Five lines leave a guard tube in the middle of a robot's forearm hub and are gripped by a two-part pipe clamp, so that the roll axis cannot twist their plugs. A support must carry this clamp from the hub. The hub's front face is z = 0 and its axis the origin. Two M4 threads, 9 mm deep, lie at x = ±11, y = −30. The clamp is 50 mm wide and reaches from z = 70 to 100. Its back is at y = −18, and two M6 × 40 screws pass through its 36 mm depth at x = ±16.5, z = 85. The forearm is slid on afterwards, and its mouth has a radius of 42 mm. The lines may pull with 50 N in any direction. One per robot, 300 a year.

The clamp needs a wall parallel to the hub's axis and the threads need a foot square to it: one angle of 3 mm mild steel, laser-cut and bent once.

The upright is 50 mm wide like the clamp and 100 mm high, ending level with it. The M6 holes are tapped in the sheet itself. The screws come through by 4 mm, so they use all of its three threads, and nobody has to hold a nut behind it.

The foot turns outward to reach the M4 screws. Its toe would foul the forearm's mouth at full width, so it tapers to 34 mm. Its corners then lie at √(17² + 36²) = 39.8 mm, inside the 42 mm radius.

A 50 N pull at 85 mm gives 4.25 N m. Across the foot's screw holes, where 33.7 mm of steel remains, that is 84 MPa.

The part in FreeCAD (millimetres):

```python
"""Wrist lead bracket."""

import math
import FreeCAD as App
import Part
from FreeCAD import Vector

CLEAR = {3: 3.4, 4: 4.5, 5: 5.5, 6: 6.6, 8: 9, 10: 11, 12: 13.5, 14: 15.5}
WRIST_CLAMP = (50, 18, 30)
WRIST_CLAMP_SCREWS = 33
WRIST_CLAMP_Z = 85
WRIST_BRACKET_T = 3
WRIST_BRACKET_FOOT = (17, 36)
WRIST_BRACKET_HOLES = (11, 30)

WRIST_BRACKET_TAPS = [(side * WRIST_BRACKET_HOLES[0], -WRIST_BRACKET_HOLES[1]) for side in (1, -1)]
WRIST_BRACKET_L, WRIST_BRACKET_BEND = WRIST_CLAMP_Z + WRIST_CLAMP[2] / 2, WRIST_CLAMP[1] + 2 * WRIST_BRACKET_T
WRIST_CLAMP_TAPS = [(side * WRIST_CLAMP_SCREWS / 2, WRIST_CLAMP_Z) for side in (1, -1)]


def wrist_bracket_outline(end):
    """The bracket's foot, which tapers to pass the forearm's mouth, and its full width on to y = end."""
    half, (toe, reach) = WRIST_CLAMP[0] / 2, WRIST_BRACKET_FOOT
    right = [(toe, -reach), (half, -WRIST_BRACKET_BEND - 1), (half, end)]
    points = [Vector(x, y, 0) for x, y in [*right, *((-x, y) for x, y in right[::-1])]]
    return Part.Face(Part.makePolygon(points + points[:1]))


back, t = -WRIST_CLAMP[1], WRIST_BRACKET_T
half = WRIST_CLAMP[0] / 2
toe_y = -WRIST_BRACKET_FOOT[1]
bend_y, bend_z = back - 2 * t, 2 * t  # common centre of both bend radii


def section_point(y, z):
    return Vector(-half, y, z)


def bend_arc(r):
    """The quarter bend of radius r, from the foot up to the upright."""
    d = r * math.sqrt(0.5)
    return Part.Arc(
        section_point(bend_y, bend_z - r),
        section_point(bend_y + d, bend_z - d),
        section_point(bend_y + r, bend_z),
    ).toShape()


section = Part.Wire([
    Part.makeLine(section_point(toe_y, 0), section_point(bend_y, 0)),
    bend_arc(2 * t),
    Part.makeLine(section_point(back, bend_z), section_point(back, WRIST_BRACKET_L)),
    Part.makeLine(section_point(back, WRIST_BRACKET_L), section_point(back - t, WRIST_BRACKET_L)),
    Part.makeLine(section_point(back - t, WRIST_BRACKET_L), section_point(back - t, bend_z)),
    bend_arc(t),
    Part.makeLine(section_point(bend_y, t), section_point(toe_y, t)),
    Part.makeLine(section_point(toe_y, t), section_point(toe_y, 0)),
])
bracket = Part.Face(section).extrude(Vector(2 * half, 0, 0))
bracket = bracket.common(wrist_bracket_outline(0).extrude(Vector(0, 0, WRIST_BRACKET_L)))

holes = [Part.makeCylinder(CLEAR[4] / 2, t + 2, Vector(x, y, -1)) for x, y in WRIST_BRACKET_TAPS]
holes += [Part.makeCylinder(6 / 2, t + 2, Vector(x, back - t - 1, z), Vector(0, 1, 0)) for x, z in WRIST_CLAMP_TAPS]
bracket = bracket.cut(holes).removeSplitter()

result = bracket
Part.show(result)
```
